The battery of a rail transfer car sits in a U-shaped steel tray that is open at both ends. Design what closes an end and hangs the tray in the frame. The whole battery weighs 460 kg, and each end carries half.

Heights are from the rail head, other sizes from the tray's middle. The tray is 486 wide outside, its underside is 126 high, and it ends at 438. The cells end 2 mm inside that plane. In the frame a bearer lies with its top at 476, from 452 outward; it has M12 weld nuts at 488 out and 180 to each side. A girder stands at 640.

The battery is lowered in from above and bolted from above. Count on 24 a year.

One folded plate does both jobs: it closes the tray, and its flange lies on the bearer. I use 4 mm S235, laser-cut with one bend, so the load path has no weld at its corner.

The upright part is 494 wide and reaches down to 122. It stands 4 mm past the tray's sides and bottom, which gives a ledge for a fillet weld all along the joint.

The flange is 72 wide and reaches 510, past the bolts. Half the battery is 2.3 kN. Even if it bore only at the bolts, 48 mm from the plate's middle, and spread at 45° from 18 mm at each, it would bend 2 x (18 + 2 x 48) = 228 mm of the flange's width. The flange would see 2300 x 48 / (228 x 4² / 6) = 182 MPa, and S235 yields at 235.

Two holes of 13.5 take M12 bolts with some play, so the tray drops in without a fight.

The model, in FreeCAD:

```python
"""Tray end. x runs from the tray's middle, y outward from the tray's end at 438, and z up from the flange's top, 480 above the rail head."""

import FreeCAD as App
import Part
from FreeCAD import Vector
import math

TRAY_INSIDE = (478, 876)
TRAY_T = 4
TRAY_R = 5
TRAY_H = 350
TRAY_FLANGE = 72
TRAY_BOLT = (180, 488)
SIDES = (-1, 1)

half = TRAY_INSIDE[0] / 2 + TRAY_T + 4
bottom = -TRAY_H - TRAY_T - 4
outer_r = TRAY_R + TRAY_T


def bend_middle(radius):
    """The middle of the bend's arc at the given radius."""
    d = radius * math.sqrt(0.5)
    return Vector(-half, outer_r - d, -outer_r + d)


# The section of the folded sheet
p1 = Vector(-half, TRAY_FLANGE, 0)
p2 = Vector(-half, outer_r, 0)
p3 = Vector(-half, 0, -outer_r)
p4 = Vector(-half, 0, bottom)
p5 = Vector(-half, TRAY_T, bottom)
p6 = Vector(-half, TRAY_T, -outer_r)
p7 = Vector(-half, outer_r, -TRAY_T)
p8 = Vector(-half, TRAY_FLANGE, -TRAY_T)
section = Part.Wire([
    Part.LineSegment(p1, p2).toShape(),
    Part.Arc(p2, bend_middle(outer_r), p3).toShape(),
    Part.LineSegment(p3, p4).toShape(),
    Part.LineSegment(p4, p5).toShape(),
    Part.LineSegment(p5, p6).toShape(),
    Part.Arc(p6, bend_middle(TRAY_R), p7).toShape(),
    Part.LineSegment(p7, p8).toShape(),
    Part.LineSegment(p8, p1).toShape(),
])
end = Part.Face(section).extrude(Vector(2 * half, 0, 0))

for s in SIDES:
    hole_at = Vector(s * TRAY_BOLT[0], TRAY_BOLT[1] - TRAY_INSIDE[1] / 2, -TRAY_T - 1)
    end = end.cut(Part.makeCylinder(13.5 / 2, TRAY_T + 2, hole_at))

result = end
Part.show(result)
```
